The steering of a driverless truck needs one fixed reference: a switch that sees a pin go by when the wheel points straight ahead. Your part holds that switch.

Datum is the steering axis and the top of the steel drive plate around it. The pin is 12 mm thick and points outward, with its centre 18 mm above the plate and its tip at a radius of 128 mm. It swings past with the steering. The plate ends 165 mm from the axis and may be drilled and tapped.

The switch is an inductive M12 × 1 barrel, 42 mm long, with two 6 mm nuts, 18 mm across flats. Its face must stand 1 to 2 mm from the pin's tip. It weighs 25 g, so vibration is the only load. Make 300 a year.

The switch has to lie level and look inward, so an upright wall on a foot is enough. I fold it from 3 mm S235, cut by laser and zinc plated.

The wall's inner face is 135.5 mm from the axis. With one 6 mm nut on that side and the switch's face flush with it, the face is at 129.5 mm, 1.5 mm from the pin's tip. The second nut clamps from outside, so the gap can be reset on the threads. The hole is 12.5 mm wide and 21 mm above the plate. The wall is 40 mm high.

The foot points away from the axis, out of the pin's path, and ends 2 mm inside the plate's edge. Two M6 screws hold it 152 mm out, 16 mm each side of the barrel's centre line, where a key reaches them past the switch. That makes the bracket 52 mm wide.

The model, in CadQuery:

```python
"""Home bracket. Holds the steering's home switch in front of the stop pin's tip."""

import cadquery as cq

BOTH = (-1, 1)
CLEAR = {3: 3.4, 4: 4.5, 5: 5.5, 6: 6.6, 8: 9, 10: 11, 12: 13.5, 14: 15}
DECK_TOP = 330
CASE_TOP = 274
RING_H = 30
SLEW_H = 28
SLEW_Z = CASE_TOP + RING_H
DRIVE_T = 20
DRIVE_X = (-165, 225)
DRIVE_TOP = DECK_TOP + DRIVE_T
ADAPTOR_H = 46
LUG_Z = 36
MOTOR_Z = SLEW_Z + SLEW_H + ADAPTOR_H
HOME_X, HOME_SCREWS, HOME_T = -135.5, [(-152, s * 16) for s in BOTH], 3

HOME_Z = MOTOR_Z - ADAPTOR_H + LUG_Z - DRIVE_TOP

# Folded sheet, with an inside radius of one thickness
part = (
    cq.Workplane("XZ")
    .moveTo(DRIVE_X[0] + 2, 0)
    .lineTo(HOME_X - 2 * HOME_T, 0)
    .tangentArcPoint((HOME_X, 2 * HOME_T), relative=False)
    .lineTo(HOME_X, HOME_Z + 22)
    .lineTo(HOME_X - HOME_T, HOME_Z + 22)
    .lineTo(HOME_X - HOME_T, 2 * HOME_T)
    .tangentArcPoint((HOME_X - 2 * HOME_T, HOME_T), relative=False)
    .lineTo(DRIVE_X[0] + 2, HOME_T)
    .close()
    .extrude(26, both=True)
)

screws = cq.Workplane("XY").pushPoints(HOME_SCREWS).circle(CLEAR[6] / 2).extrude(HOME_T)
switch = cq.Workplane("YZ", origin=(HOME_X, 0, HOME_Z + 3)).circle(12.5 / 2).extrude(-HOME_T)

result = part.cut(screws).cut(switch)
```
